In a machine that packs LEDs into carrier tape, a pin wheel pulls the tape on. This shaft carries the wheel and turns it in steps of 18°. Distances run backward from the outer face of the front bearing.

- **Bearings:** two, 10 mm bore and 8 mm wide, at 0 to 8 mm and 160 to 168 mm. Their inner rings measure 15.1 mm outside.
- **Collars:** one on each side of the rear bearing clamps its inner ring. Each is 11 mm long with a 10.03 mm bore and an M4 set screw 7 mm from the ring.
- **Wheel hub:** 12.73 mm bore, from 60 to 82 mm, with an M4 set screw at 65 mm.
- **Drive:** a coupling of 10 mm bore grips 14 mm, from 191 to 205 mm. The motor gives up to 1.2 N m; its shaft starts at 220 mm.
- **Assembly:** the shaft enters the mounted rear bearing from the front. Wheel and front bearing follow.
- **Quantity:** 40 a year.

Wheel, bearings and coupling need three slightly different diameters on one axis, so I turn the shaft from 12.7 mm bright bar in 303 stainless, which cuts freely and needs only passivating.

- **Wheel seat:** the bar's own skin carries the hub with 0.03 mm of play. Only the ends are turned. A 0.3 mm chamfer at the front step leads the hub on.
- **Bearing seats:** 10.01 mm, for a light grip. The front shoulder is smaller than the 15.1 mm inner ring, so it touches nothing that stands still. The rear seat starts at 149 mm, which leaves room for the front collar.
- **Tail:** 9.98 mm, so that the rear bearing, collars and coupling slide over it.
- **Flats:** each set screw lands on a flat about 0.5 mm deep. The burr that it raises stays below the seat, and the hub or collar still comes off.
- **Strength:** the tail's flat leaves at least a 9.49 mm round. 16 x 1,200 / (π x 9.49³) = 7 MPa, so torque does not set the diameter.

The model, in CadQuery:

```python
"""Index shaft."""

import cadquery as cq

SHAFT_D, SHAFT_FLAT = 10, 4.5  # the flat's distance from the axis
BEARING_W = 8
JOURNAL_D = SHAFT_D + 0.01
SHAFT_END_D = SHAFT_D - 0.02
BRIGHT_BAR = 12.7  # the stock, which keeps its skin between the turned ends
COLLAR_L = 11
COLLAR_SCREW_Z = 7
TAPE_Y = -180  # the pockets' line
HOLE_LINE = 5.5
PIN_DISC_T = 0.91
FRONT_UPRIGHT_Y = -255
REAR_UPRIGHT_Y = -95
WHEEL_SCREW_Z = 15
WHEEL_FLAT = 5.8
INDEX_SHAFT_L = 205
EDGE = 0.4
LEAD_IN = 0.3  # chamfers the step of a shaft over which a hub goes on


def flats(*middles, height=SHAFT_FLAT):
    """Flats for set screws on a shaft along z."""
    return (
        cq.Workplane("YZ")
        .pushPoints([((height + SHAFT_D) / 2, z) for z in middles])
        .rect(SHAFT_D - height, 7)
        .extrude(SHAFT_D / 2, both=True)
    )


rear = REAR_UPRIGHT_Y - FRONT_UPRIGHT_Y
wheel = TAPE_Y + HOLE_LINE - PIN_DISC_T / 2 - FRONT_UPRIGHT_Y

shaft = (
    cq.Workplane("XZ")
    .polyline([
        (0, 0),
        (JOURNAL_D / 2 - EDGE, 0),
        (JOURNAL_D / 2, EDGE),
        (JOURNAL_D / 2, BEARING_W),
        (BRIGHT_BAR / 2 - LEAD_IN, BEARING_W),
        (BRIGHT_BAR / 2, BEARING_W + LEAD_IN),
        (BRIGHT_BAR / 2, rear - COLLAR_L),
        (JOURNAL_D / 2, rear - COLLAR_L),
        (JOURNAL_D / 2, rear + BEARING_W),
        (SHAFT_END_D / 2, rear + BEARING_W),
        (SHAFT_END_D / 2, INDEX_SHAFT_L - EDGE),
        (SHAFT_END_D / 2 - EDGE, INDEX_SHAFT_L),
        (0, INDEX_SHAFT_L),
    ])
    .close()
    .revolve(360, (0, 0, 0), (0, 1, 0))
    .cut(flats(rear - COLLAR_SCREW_Z + 0.5, rear + BEARING_W + COLLAR_SCREW_Z))
    .cut(flats(wheel - WHEEL_SCREW_Z, height=WHEEL_FLAT))
)

result = shaft
```
